We need the clamp that holds a rotor pod on its arm and also carries the pitch servo. Two sit 78 mm apart in each pod; we build 160 a year.

Take the arm's axis as datum. The tube is 82.55 mm outside with a 1 mm wall, backed by an inner ring. The pod's side plates have their inner faces 52 mm to each side, with 5.5 mm holes 47.5 mm above and below the axis. At the inner of the two, an M5 bolt crosses plates, clamp and tube at axis height to fix the pod's roll.

The servo's ear lies against a face 10 mm to one side of the axis, with M4 screws 61 and 77 mm up. Its body begins 6.5 mm from the clamp's middle plane. Stay below 95 mm under the roof.

At peak lift the outer clamp takes 1,700 N. The servo adds up to 360 N. Expect salt air.

One piece has to grip a thin tube, space two plates and hold a servo. I mill it from 6061-T6 flat bar, 12 mm thick, which leaves 0.5 mm to the servo's body.

A ring with a 4 mm wall surrounds the tube. Two posts, 11 mm high, run from plate to plate at the plates' screw heights. An 8 mm slit cuts the ring and the lower post, and one long M5 screw through that post draws it shut. It passes freely through one half and threads into the other. The other three post ends are tapped M5 for the plates, so only the pinch screw crosses the slit.

Pads 9 mm high at axis height carry the cross bolt through 5.1 mm holes out to the plates. On top, an 18 mm wide upstand rises to 83 mm, with two M4 threads in its side for the servo. That saves a separate bracket. Inside corners have the cutter's 3.5 mm radius, and anodising protects it from salt.

The part in CadQuery (millimetres):

```python
"""Servo clamp."""

import cadquery as cq

PITCH = {3: 0.5, 4: 0.7, 5: 0.8, 6: 1, 8: 1.25}
CLEAR = {3: 3.4, 4: 4.5, 5: 5.5, 6: 6.6, 8: 9}
RUN_OUT = 3  # pitches of drilled hole under a thread
BLEND = 3.5  # inside corners of milled outlines
SIDES = (-1, 1)
X = (1, 0, 0)
ARM_D = 82.55
CLAMP_T, CLAMP_HALF, CLAMP_WALL, CLAMP_GAP, CLAMP_BOLT, CLAMP_POST = 12, 52, 4, 8, 47.5, 11
CROSS_PAD, CROSS_HOLE = 9, 5.1  # a bolt through plates, clamp and tube sets the place and roll of each arm and pod
SERVO_Y = -10
SERVO_Z = 69
SERVO_CASE = (65, 28)
SERVO_ROWS = 16
SERVO_UPSTAND = 18


def drill(part, holes):
    """Cuts holes in a part. A thread is plain at its major diameter, with the drilled core running on under it."""
    for at, along, d, depth, *finish in holes:
        plane = cq.Plane(origin=at, normal=along)
        part = part.cut(cq.Workplane(plane).circle(d / 2).extrude(depth))
        if "tap" in finish:
            part = part.cut(cq.Workplane(plane).circle((d - PITCH[d]) / 2).extrude(depth + RUN_OUT * PITCH[d]))
    return part


# Each hole: at, along, d, depth, finish
PAD_HOLES = [((end * CLAMP_HALF, 0, 0), (-end, 0, 0), CROSS_HOLE, CLAMP_HALF - ARM_D / 2 + 2) for end in SIDES]
POD_CLAMP_HOLES = [((-CLAMP_HALF, -CLAMP_BOLT, 0), X, CLEAR[5], CLAMP_HALF), ((CLAMP_GAP / 2, -CLAMP_BOLT, 0), X, 5, 14, "tap")]
POD_CLAMP_HOLES += [((end * CLAMP_HALF, s * CLAMP_BOLT, 0), (-end, 0, 0), 5, 12, "tap") for end, s in ((-1, 1), (1, 1), (1, -1))] + PAD_HOLES
SERVO_TAPS = [((-SERVO_Y, SERVO_Z + s * SERVO_ROWS / 2, 0), X, 4, 10, "tap") for s in SIDES]

SERVO_TOP = SERVO_Z + SERVO_CASE[1] / 2

# A ring with two posts that span between the plates, and two pads for a cross bolt; the screw on -y draws its slit shut.
clamp = (
    cq.Workplane("XY", origin=(0, 0, -CLAMP_T / 2))
    .circle(ARM_D / 2 + CLAMP_WALL)
    .extrude(CLAMP_T)
    .pushPoints([(0, s * CLAMP_BOLT) for s in SIDES])
    .rect(2 * CLAMP_HALF, CLAMP_POST)
    .extrude(CLAMP_T)
    .moveTo(0, 0)
    .rect(2 * CLAMP_HALF, CROSS_PAD)
    .extrude(CLAMP_T)
    .moveTo(SERVO_UPSTAND / 2 - SERVO_Y, (CLAMP_BOLT + SERVO_TOP) / 2)
    .rect(SERVO_UPSTAND, SERVO_TOP - CLAMP_BOLT)
    .extrude(CLAMP_T)
)

# The inside corners all lie short of the plates and of the top of the upstand
clamp = (
    clamp.edges("|Z")
    .filter(lambda e: abs(e.Center().x) < CLAMP_HALF - 1 and e.Center().y < SERVO_TOP - 1)
    .fillet(BLEND)
)

clamp = (
    clamp.moveTo(0, 0)
    .circle(ARM_D / 2)
    .extrude(CLAMP_T, combine="cut")
    .moveTo(0, -ARM_D / 2)
    .rect(CLAMP_GAP, ARM_D)
    .extrude(CLAMP_T, combine="cut")
)

result = drill(clamp, POD_CLAMP_HOLES + SERVO_TAPS)
```
